This part joins a pair of air tongs to the underside of a hollow arm, 60 mm wide. Lengths are backward from the line of the tongs' two pivots, then sideways.
- Tong body below: flat top from −18 to 54, M5 threads at −10 and 20, ±13. Behind it a cylinder lies 0.5 mm lower.
- The pivot pins' heads, 11 mm across, lie just below that top at (0, ±27) and must not rise.
- Arm above: begins at −3. M6 screws come down through it at 60 and 108, ±14. For 5 mm dowels it has a round hole at 36 and a lengthwise slot at 76.
- The tongs weigh 3 kg, centred at the pivots; a 3 kg blank hangs at −136. Count 31 m/s² downward on both.
- The tongs come off as a tested unit. Radiant heat from the blank.
- Make 60 a year.

Two flat faces, one above the other, call for a flat plate between them. I cut it by laser from 8 mm S235, 145 × 60 mm, then drill, ream and tap it.

It starts at −24 and runs to 121, past the rear screws. The worst section is at the front M6 screws, where the plate alone carries the tongs. The blank gives 3 × 31 × 0.196 = 18.2 N m and the tongs 5.6 N m. On the 48 × 8 mm of steel that the threads leave, that is 47 MPa, well within S235.

The tongs' M5 screws are countersunk, since two of them lie under the arm. The plate covers most of each pin's head, so the pins cannot climb and need no clips. The M6 threads are in the plate, so the screws go in from above and need no nuts. Two reamed 5 mm holes, 40 mm apart, hold the dowels, and a tested unit goes back in line.

The model, in CadQuery:

```python
"""Tong mount."""

import cadquery as cq

CLEAR = {3: 3.4, 4: 4.5, 5: 5.5, 6: 6.6, 8: 9, 10: 11}  # ISO 273 medium
SINK = 2.24  # ISO 10642 head, in diameters
LEAD_IN = 0.5
BAR_W = 60
MOUNT_X, MOUNT_T = (-856, -711), 8
MOUNT_BOLTS, MOUNT_DOWELS = [(x, v) for x in (-772, -724) for v in (-14, 14)], (-796, -756)
TONG_X = -832
TONG_BOLTS = [(x, v) for x in (-10, 20) for v in (-13, 13)]

mount = (
    cq.Workplane("XY", origin=(MOUNT_X[0] - TONG_X, 0, -MOUNT_T))
    .box(MOUNT_X[1] - MOUNT_X[0], BAR_W, MOUNT_T, centered=(False, True, False))
    .edges("|Z")
    .chamfer(3)
    .faces(">Z")
    .workplane(origin=(0, 0, 0))
    .pushPoints(TONG_BOLTS)
    .cskHole(CLEAR[5], 5 * SINK, 90)
    .pushPoints([(x - TONG_X, 0) for x in MOUNT_DOWELS])
    .cskHole(5, 5 + 2 * LEAD_IN, 90)
    .pushPoints([(x - TONG_X, v) for x, v in MOUNT_BOLTS])
    .hole(6)
)

result = mount
```
